A drone's motors put voltage spikes on the battery supply, and a capacitor beside the power board absorbs them. It needs a mount that survives vibration.

Datum: axis of a pillar on the deck's upper face; x aft, y inboard.
- The pillar is 5 mm across and 30 mm tall, and free from above when the part is fitted.
- Capacitor: a can 10 mm across and 16 mm tall, 2 g, upright at (8, 4.05), with its base 10 mm above the deck. Its two wires leave downward, 5 mm apart, and need free space below.
- An upper deck closes the space at 30 mm.
- Acceleration reaches 55 m/s², more in a crash.
- The can must be replaceable.
- 3,000 a year.

With only 2 g to hold, stretch can replace every fastener. The holder is one TPU moulding with two grips. A 16 mm tall sleeve with a 4.8 mm bore is pushed over the 5 mm pillar, and its length keeps it upright. A ring with a 9.8 mm bore takes the 10 mm can, which can be pushed out again.

The ring is 7 mm high and sits at the top of the sleeve. Its lowest millimetre narrows to 7.8 mm and forms a ledge, so the can stops 10 mm above the deck. The wires pass through the opening and have 9 mm of free height below the ring. Fillets of 6 mm radius join ring and sleeve, where a crash loads the holder most.

Both bores have a 0.4 mm lead-in. The mould parts at the upper face and needs no slides: both pins stand in the core, and the outside tapers downward.

CAD program (CadQuery, mm):

```python
"""Capacitor holder. A sleeve on a standoff, the brief's pillar, with a ring for the capacitor.
Origin on the deck's upper face in the middle of the drone; x is forward, y left, z up. The pillar's axis is at (-27.5, -15.25)."""

from math import hypot, radians, sqrt, tan
import cadquery as cq

STANDOFF_D = 5
STACK = 30.5
HALF = STACK / 2
MID_X = 27.5
DRAFT = 1
CORE_DRAFT = 0.5
HOLDER_D, HOLDER_BORE, LEAD_IN = 7.6, STANDOFF_D - 0.2, 0.4  # the sleeve stretches over the standoff, and grips with about 100 N
CAN_D = 10
CAN_AT = (-35.5, -11.2)
CAN_HOLDER_H = 16
CAN_RING_H = 7
CAN_FLOOR = 1
STRETCH = 0.2


def holder_bore(height):
    """What a sleeve's bore takes away, with a lead-in at its lower end. It grips, and has no draft."""
    r = HOLDER_BORE / 2
    return turned([(0, 0), (r + LEAD_IN, 0), (r, LEAD_IN), (r, height), (0, height)])


def holder_sleeve(height):
    """Outside of a sleeve that draws downward."""
    r, taper = HOLDER_D / 2, height / 2 * tan(radians(CORE_DRAFT))
    return turned([(0, 0), (r - taper, 0), (r + taper, height), (0, height)])


def turned(profile):
    """A solid of revolution from corners (radius, z)."""
    return cq.Workplane("XZ").polyline(profile).close().revolve(360, (0, 0), (0, 1))


post = (-MID_X, -HALF)

# the ring's outline: two circles joined by fillets, with local x from the post to the can
post_r, can_r, fillet_r = HOLDER_D / 2 - 0.1, CAN_D / 2 + 1.3, 6
dx, dy = CAN_AT[0] - post[0], CAN_AT[1] - post[1]
span = hypot(dx, dy)
fillet_x = (span**2 + (post_r + fillet_r) ** 2 - (can_r + fillet_r) ** 2) / (2 * span)
fillet_y = sqrt((post_r + fillet_r) ** 2 - fillet_x**2)
post_share, can_share = post_r / (post_r + fillet_r), can_r / (can_r + fillet_r)
post_x, post_y = fillet_x * post_share, fillet_y * post_share
can_x, can_y = span + (fillet_x - span) * can_share, fillet_y * can_share

ring = (
    cq.Workplane(cq.Plane(origin=(*post, CAN_HOLDER_H), xDir=(dx, dy, 0), normal=(0, 0, 1)))
    .moveTo(post_x, -post_y)
    .threePointArc((-post_r, 0), (post_x, post_y))
    .tangentArcPoint((can_x, can_y), relative=False)
    .threePointArc((span + can_r, 0), (can_x, -can_y))
    .tangentArcPoint((post_x, -post_y), relative=False)
    .close()
    .extrude(-CAN_RING_H, taper=DRAFT)
)

r, ledge = (CAN_D - STRETCH) / 2, CAN_FLOOR - CAN_RING_H
# the can is pushed down onto a ledge
can = turned([(0, 0), (r + LEAD_IN, 0), (r, -LEAD_IN), (r, ledge), (r - 1, ledge), (r - 1, -CAN_RING_H), (0, -CAN_RING_H)])

result = (
    holder_sleeve(CAN_HOLDER_H)
    .translate((*post, 0))
    .union(ring)
    .cut(holder_bore(CAN_HOLDER_H).translate((*post, 0)))
    .cut(can.translate((*CAN_AT, CAN_HOLDER_H)))
)
```
